Joint between leg and skid of a drone's landing gear, 2,000 a year.

The datum is where the two axes cross, at right angles. The skid is a 16 mm aluminium tube that runs through. The leg is an 18 mm tube that ends 8.1 mm above the skid's axis. Both have 4.3 mm cross holes, square to the plane of the two tubes: the skid's 11 mm along from the datum, the leg's 25 mm up. A foam sleeve on the skid begins 20 mm from the datum on one side.

In a bad landing 276 N comes up from the ground. The leg leans 21 degrees sideways, so about 258 N runs along it and 99 N across. Mud, fertiliser and hose-downs are normal. A bent tube must be replaceable with hand tools.

Two crossing sockets in one small piece, at 2,000 a year, pay for an injection mould with three slides. Glass-filled PA6 takes knocks and doesn't corrode in fertiliser. The bores are moulded with taper and then drilled to 16.1 and 18.1 mm, so that straight tubes fit.

The skid's barrel is 23.2 mm across and 36 mm long, which keeps 2 mm from the foam. The leg's branch is 22.8 mm across and rises 36 mm, so it holds nearly 28 mm of leg against the 99 N across.

Only 0.05 mm of plastic would remain between the leg's end and the skid's bore. A 17.2 mm well opens the two into each other instead. The leg's end then stands 0.1 mm above the skid tube and can bear on metal in a hard landing.

M4 bolts cross both tubes. Flat pads, 23.8 mm apart, seat their heads and nuts on the round body.

The part in build123d (millimetres):

```python
"""Skid tee."""

from functools import cache
from build123d import *

DRILL_POINT = 0.3  # of the diameter
LEAD_IN = 0.7
SKID_D = 16
LEG_D = 18
LEG_FOOT = 8.1
LEG_PLAY = 0.1
TEE_L, TEE_D, TEE_BRANCH_D, TEE_H, TEE_BOLT_Z, TEE_PAD_D, TEE_PAD = 36, 23.2, 22.8, 36, 25, 10, 11.9
TEE_BOLT_Y, TEE_BOLT_HOLE, TEE_WELL_D, TEE_WELL_Z = 11, 4.3, 17.2, 4
BASE = (Align.CENTER, Align.CENTER, Align.MIN)


def half_section(outside, inside=None):
    """The half section of a round piece about z, from rows of (diameter, height)."""
    inside = inside or [(0, outside[0][1]), (0, outside[-1][1])]
    with BuildSketch(Plane.XZ) as section:
        Polygon(*[(d / 2, z) for d, z in [*outside, *reversed(inside)]], align=None)
    return section.sketch


def turned(outside, inside=None):
    with BuildPart() as piece:
        revolve(half_section(outside, inside), Axis.Z)
    return piece.part


def blind_hole(d, depth, thread=0, thread_depth=0):
    """What a drill, and a tap after it, take out below z = 0."""
    mouth = [(thread, -thread_depth), (thread, 0)] if thread else []
    with BuildPart() as hole:
        revolve(half_section([(0.01, -depth - DRILL_POINT * d), (d, -depth), (d, -thread_depth), *mouth]), Axis.Z)
    return hole.part


def lead_in(d):
    """The chamfer at the mouth of a bore that goes down from z = 0."""
    return turned([(d - 2 * LEAD_IN, -2 * LEAD_IN), (d + 2 * LEAD_IN, 0)])


TEE_BOLTS = [(TEE_BOLT_Y, 0), (0, TEE_BOLT_Z)]


@cache
def tee_form():
    with BuildPart() as form:
        Cylinder(TEE_D / 2, TEE_L, rotation=(90, 0, 0))
        Cylinder(TEE_BRANCH_D / 2, TEE_H, align=BASE)
        with BuildSketch(Plane.YZ):
            with Locations(*TEE_BOLTS):
                Circle(TEE_PAD_D / 2 + 0.5)
        extrude(amount=TEE_PAD, both=True, taper=3)
    return form.part


with BuildPart() as tee:
    add(tee_form())
    with Locations(Plane.XZ):
        Hole((SKID_D + LEG_PLAY) / 2)
    with Locations(*[Rot(turn, 0, 0) * Pos(0, 0, TEE_L / 2) for turn in (90, -90)]):
        add(lead_in(SKID_D + LEG_PLAY), mode=Mode.SUBTRACT)
    with Locations((0, 0, TEE_H)):
        add(blind_hole(LEG_D + LEG_PLAY, TEE_H - LEG_FOOT), mode=Mode.SUBTRACT)
        add(lead_in(LEG_D + LEG_PLAY), mode=Mode.SUBTRACT)
        Hole(TEE_WELL_D / 2, TEE_H - TEE_WELL_Z)
    with Locations(*[Plane.YZ * Pos(*at) for at in TEE_BOLTS]):
        Hole(TEE_BOLT_HOLE / 2)

result = tee.part
```
